- A soft, coloured grip for a valve's steel handle.
- The handle is a strip 25 mm wide and 4 mm thick. Distances are from its pivot: a 45° slope comes up to a bend at about 38 to 45 mm, then the strip runs flat. From about 148 mm it narrows to a rounded tip at 160 mm.
- The grip should cover the flat length and the bend, and reach no further than 180 mm.
- Pipe clamps pass 33.5 mm below the strip, and fingers in gloves need 25 mm of that.
- A hand pushes sideways with up to 270 N.
- It must stay on in use, yet pull off by hand before the valve goes into an autoclave.
- Wet hands, cleaning splashes.
- 6,000 a year.

It has to hold by itself and still pull off, so it is a closed-ended sock that grips by stretch. The inside is 0.25 mm smaller than the strip on every side, 24.5 x 3.5 mm, which stretches it by about 4% round the strip.

Soft PVC stretches enough for that, and can be dip moulded in colour: a hot, blade-shaped steel former is dipped in the liquid plastic, and the skin is cured on it. The part is then blown off the blade; the soft mouth opens to pass the bend.

Injection moulding in TPE won't do. Its core would be a blade 3.5 mm thick, held only at the mouth and about 120 mm long. Melt pressing just 0.01 MPa harder on one face would bend the tip by about 0.35 mm, over a quarter of the wall.

The wall is 1.25 mm as moulded. On the strip the outside stands about 1.2 mm proud, so the fingers keep 32.3 mm over the clamps. The long edges and the tip are rounded 2 mm for the hand, which thins the wall to 0.94 mm at the corners of the strip.

The mouth is 37 mm from the pivot, about where the bend starts, so nearly all of the bend is covered. The closed tip ends at 161 mm.

The model, in FreeCAD:

```python
"""Sleeve. X runs along the handle from its pivot; Z counts from the middle of the valve's pipe, 88.5 below the flat strip."""

import math
import FreeCAD as App
import Part
from FreeCAD import Vector

lever_t = 4
lever_w, lever_z, lever_reach = 25, 65.5, 160
crank_x, crank_rise, crank_angle, crank_r = 17.5, 23, 45, 8
tip_l = 9
tip_w = 12
tip_round = 10
sleeve_wall, sleeve_round, sleeve_mouth = 1, 2, 37
sleeve_grip = 0.25  # stretch a side
crank_run = crank_rise / math.tan(math.radians(crank_angle))
grip_z = lever_z + lever_t / 2 + crank_rise
middle = crank_x + crank_run / 2


def rounded(points, radius, grow):
    """The points of a line with round corners, moved to the outside of its bends by so much."""
    moved, normals = [], []
    for before, corner, after in zip(points, points[1:], points[2:]):
        back = (before - corner).normalize()
        ahead = (after - corner).normalize()
        inward = (back + ahead).normalize()
        half_angle = back.getAngle(ahead) / 2
        centre = corner + inward * (radius / math.sin(half_angle))
        tangent = radius / math.tan(half_angle)
        n1 = (corner + back * tangent - centre).normalize()
        n2 = (corner + ahead * tangent - centre).normalize()
        moved += [centre + n * (radius + grow) for n in (n1, inward * -1, n2)]
        normals += [n1, n2]
    return [points[0] + normals[0] * grow] + moved + [points[-1] + normals[-1] * grow]


def line_edges(points):
    """Straight edges and arcs by turns, through the points of a rounded line."""
    edges = []
    for i in range(0, len(points) - 1, 3):
        edges.append(Part.LineSegment(points[i], points[i + 1]).toShape())
        if i + 3 < len(points):
            edges.append(Part.Arc(*points[i + 1:i + 4]).toShape())
    return edges


def lever_side(grow=0):
    """The crank and the grip from the side, as wide as need be."""
    path = [Vector(crank_x, -lever_w, lever_z + lever_t / 2),
            Vector(crank_x + crank_run, -lever_w, grip_z),
            Vector(lever_reach + tip_l, -lever_w, grip_z)]
    over = rounded(path, crank_r + lever_t / 2, lever_t / 2 + grow)
    under = rounded(path, crank_r + lever_t / 2, -lever_t / 2 - grow)
    edges = line_edges(over)
    edges.append(Part.LineSegment(over[-1], under[-1]).toShape())
    edges += line_edges(under[::-1])
    edges.append(Part.LineSegment(under[0], over[0]).toShape())
    return Part.Face(Part.Wire(edges)).extrude(Vector(0, 2 * lever_w, 0))


def lever_plan(grow=0):
    """The lever's outline from above, from the middle of the crank to the tip."""
    half = [(middle, lever_w / 2), (lever_reach - tip_l, lever_w / 2), (lever_reach, tip_w / 2)]
    corners = [Vector(x, -y, 0) for x, y in half] + [Vector(x, y, 0) for x, y in half[::-1]]
    outline = rounded(corners, tip_round, grow)
    edges = line_edges(outline)
    edges.append(Part.LineSegment(outline[-1], outline[0]).toShape())
    return Part.Face(Part.Wire(edges))


def strip(grow=0):
    """The bent strip, grown all round by so much."""
    plan = lever_plan(grow).extrude(Vector(0, 0, 2 * grip_z))
    return lever_side(grow).common(plan).Solids[0]


def sleeve_outside():
    sleeve = strip(sleeve_wall)
    rim = []
    for e in sleeve.Edges:
        c = e.CenterOfMass
        upright = max(e.BoundBox.XLength, e.BoundBox.YLength) < 0.1
        if not upright and c.x > middle + 1 and (abs(c.y) > 1 or c.x > lever_reach):
            rim.append(e)
    sleeve = sleeve.makeFillet(sleeve_round, rim)
    return sleeve.cut(Part.makeBox(sleeve_mouth, 2 * lever_w, 2 * grip_z, Vector(0, -lever_w, 0)))


result = sleeve_outside().cut(strip(-sleeve_grip))
Part.show(result)
```
